Rotor body for a benchtop centrifuge, 4,500 rpm. It holds twelve separate plastic cups for sample tubes. Heights in mm from the bowl's floor.
- Hub: cone 22 across at 51, 12.5 at 64, 20 degrees a side; M8 stud above, 14 long. A nut presses the body down. A cross pin, 3 x 28 at 46.5, drives it with 0.127 N m.
- Cups: evenly spaced, leaning in 31 degrees from bore tips at radius 105.5, height 13.5. Outside 20 at the tip, 21.4 at the mouth; collar 24.4, its underside 81.4 up the axis. Cup and tube: 33 g, centred near radius 80.
- Bowl: radius 122.8 at height 10; keep 8 clear. Lid at 98. Motor, 57 across, reaches 29.5.
- Inertia with tubes: 0.0081 kg m² at most.
- Lifted out and washed; detergent, ethanol.
- Moulder's slides run along the main axes only.
- 4,000 yearly.

The inertia limit rules out a solid body, so this is a hollow moulding in PA6-GF30, 229 across with 3.2 walls. It is open below, where the motor reaches in.

Slides cannot form holes that lean 31 degrees. The top is therefore a funnel square to the cups' axes, and a jig drills twelve 21.5 holes through it. Each has a flat seat for the cup's collar.

A cup with its tube pulls 0.033 x 471² x 0.08 = 590 N. The skirt follows the cups' slope, and each cup lies in a trough 0.4 deep that takes the sideways part. Twelve ribs, 1.4 thick at their lower edge, tie funnel, skirt and boss together. I estimate 22 MPa in the skirt; an overspeed test must confirm it.

The boss has the hub's cone and stops 1 mm above its shoulder, so the cone alone centres it. The pin's slot is 3.8 wide with a flared mouth, so it finds the 3 mm pin. The gate is in the middle, for even filling, and is drilled away.

CAD program (build123d, mm):

```python
"""Rotor. The bowl's floor, from which the brief counts heights, is at z = 61."""

from math import cos, radians, sin, tan
from build123d import *

HUB_Z = 95
HUB_H = 30
HUB_LAND = 17
HUB_D = 22
PIN_Z = 107.5
CONE_ANGLE = 20  # a side: steep enough to let go of the rotor
HUB_TOP_D = HUB_D - 2 * (HUB_H - HUB_LAND) * tan(radians(CONE_ANGLE))
SEAT_Z, SEAT_T, SEAT_GAP = HUB_Z + HUB_H, 4, 1
BOSS_Z, SLOT_W = HUB_Z + 2, 3.8  # off its slot the rotor stands 12 high on the pin and hides the thread, so the nut can't catch
PLACES, ROTOR_D, ROTOR_Z, ROTOR_WALL = 12, 229, 71, 3.2
POCKET_D, POCKET_END_D, POCKET_L = 18.6, 17.2, 83.4
POCKET_LEAN, POCKET_TIP = 31, (105.5, 74.5)
CUP_WALL, CUP_HOLE, CUP_FLANGE, CUP_SEAT, TROUGH = 1.4, 21.5, 24.4, POCKET_L - 2, 0.4
POCKETS = [Rot(0, 0, 360 / PLACES * k - 90) * Pos(POCKET_TIP[0], 0, POCKET_TIP[1]) * Rot(0, -POCKET_LEAN, 0) for k in range(PLACES)]


def turned(*profile):
    """A solid of revolution from (r, z) corners."""
    with BuildPart() as part:
        with BuildSketch(Plane.XZ):
            Polygon(*profile, align=None)
        revolve()
    return part.part


def peg(d, low, high, draft=0.6):
    """A drafted boss or core pin: d across at low, widening toward high."""
    return turned((0, low), (d / 2, low), (d / 2 + abs(high - low) * tan(radians(draft)), high), (0, high))


def thimble(end_d, mouth_d, length):
    """A round-bottomed solid that stands on its tip."""
    r = end_d / 2
    with BuildPart() as part:
        with BuildSketch(Plane.XZ):
            with BuildLine():
                RadiusArc((0, 0), (r, r), -r)
                Polyline((r, r), (mouth_d / 2, length), (0, length), (0, 0))
            make_face()
        revolve()
    return part.part


def contour(*corners):
    """A flat outline from corners (x, y) or (x, y, radius)."""
    with BuildSketch() as outline:
        Polygon(*[c[:2] for c in corners], align=None)
        for x, y, radius in (c for c in corners if len(c) == 3):
            fillet(outline.vertices().sort_by_distance((x, y, 0))[0], radius)
    return outline.sketch


def rotor_body(inset=0):
    """The rotor's cap: a cone over the hub, a funnel square to the pockets, a skirt that backs them, and a short rim."""
    lean, top = radians(POCKET_LEAN), SEAT_Z + SEAT_T - inset
    along, out = CUP_SEAT + 0.3 - inset, POCKET_D / 2 + CUP_WALL - TROUGH + ROTOR_WALL - inset
    r, z = POCKET_TIP[0] - along * sin(lean) + out * cos(lean), POCKET_TIP[1] + along * cos(lean) + out * sin(lean)
    rim, neck = ROTOR_D / 2 - inset, HUB_D / 2 + 2.4 - inset
    with BuildPart() as body:
        with BuildSketch(Plane.XZ):
            add(contour((0, ROTOR_Z - inset), (rim, ROTOR_Z - inset), (rim - 0.2, z - (rim - 0.2 - r) / tan(lean - radians(0.55)), 8 - inset),
                        (r, z) if inset else (r, z, 1.2), (neck, z - (r - neck) * tan(lean), 3 + inset), (HUB_TOP_D / 2 + 2.4 - inset, top), (0, top)))
        revolve()
    return body.part.rotate(Axis.Z, 180 / PLACES)


def cup_body():
    return Pos(0, 0, -CUP_WALL) * Rot(0, 0, 180) * thimble(POCKET_END_D + 2 * CUP_WALL, POCKET_D + 2 * CUP_WALL, POCKET_L + CUP_WALL)


def rotor_moulding():
    trough = cup_body().split(Plane.XY.offset(CUP_SEAT - ROTOR_WALL), Keep.BOTTOM)
    with BuildPart() as hollow:
        add(rotor_body(ROTOR_WALL))
        with Locations(POCKETS):  # each cup lies in a trough of the skirt, which takes its whole sideways load
            add(trough)
        with BuildSketch(Plane.XY.offset(PIN_Z + 3)), PolarLocations(56, PLACES, 180 / PLACES):
            Rectangle(90, 1.4)
        extrude(amount=50, taper=-0.6, mode=Mode.SUBTRACT)
        add(peg(HUB_D + 6, BOSS_Z, SEAT_Z + SEAT_T), mode=Mode.SUBTRACT)
    with BuildPart() as rotor:
        add(rotor_body())
        add(hollow.part, mode=Mode.SUBTRACT)
        with Locations([p * Pos(0, 0, CUP_SEAT) * Rot(0, 0, 90) for p in POCKETS]):  # a flat seat for each cup
            add(turned((0, 0), (CUP_FLANGE / 2 + 0.1, 0), (CUP_FLANGE / 2 + 2.1, 2), (0, 2)), mode=Mode.SUBTRACT)
        # The nut draws it down on the hub's cone, clear of the shoulder, and the cross pin drives it by the slot
        ceiling, top = SEAT_Z + SEAT_GAP, SEAT_Z + SEAT_T
        flare = SEAT_GAP * tan(radians(CONE_ANGLE))
        add(turned((0, BOSS_Z), (HUB_D / 2 + 0.55, BOSS_Z), (HUB_D / 2 + flare, HUB_Z + HUB_LAND - SEAT_GAP), (HUB_TOP_D / 2 - flare, ceiling),
                   (4.25, ceiling), (4.25, top), (0, top)), mode=Mode.SUBTRACT)
        with BuildSketch(Plane.YZ):
            Polygon((0, BOSS_Z), (SLOT_W / 2 + 1, BOSS_Z), (SLOT_W / 2 + 0.15, BOSS_Z + 1.5), (SLOT_W / 2, PIN_Z + 2.5), (0, PIN_Z + 2.5), align=None)
            mirror(about=Plane.YZ)
        extrude(amount=HUB_D, both=True, mode=Mode.SUBTRACT)
    return rotor.part


with BuildPart() as rotor:
    add(rotor_moulding())
    with Locations([p * Pos(0, 0, CUP_SEAT) for p in POCKETS]):
        Hole(CUP_HOLE / 2, ROTOR_WALL + 0.3)

result = rotor.part
```
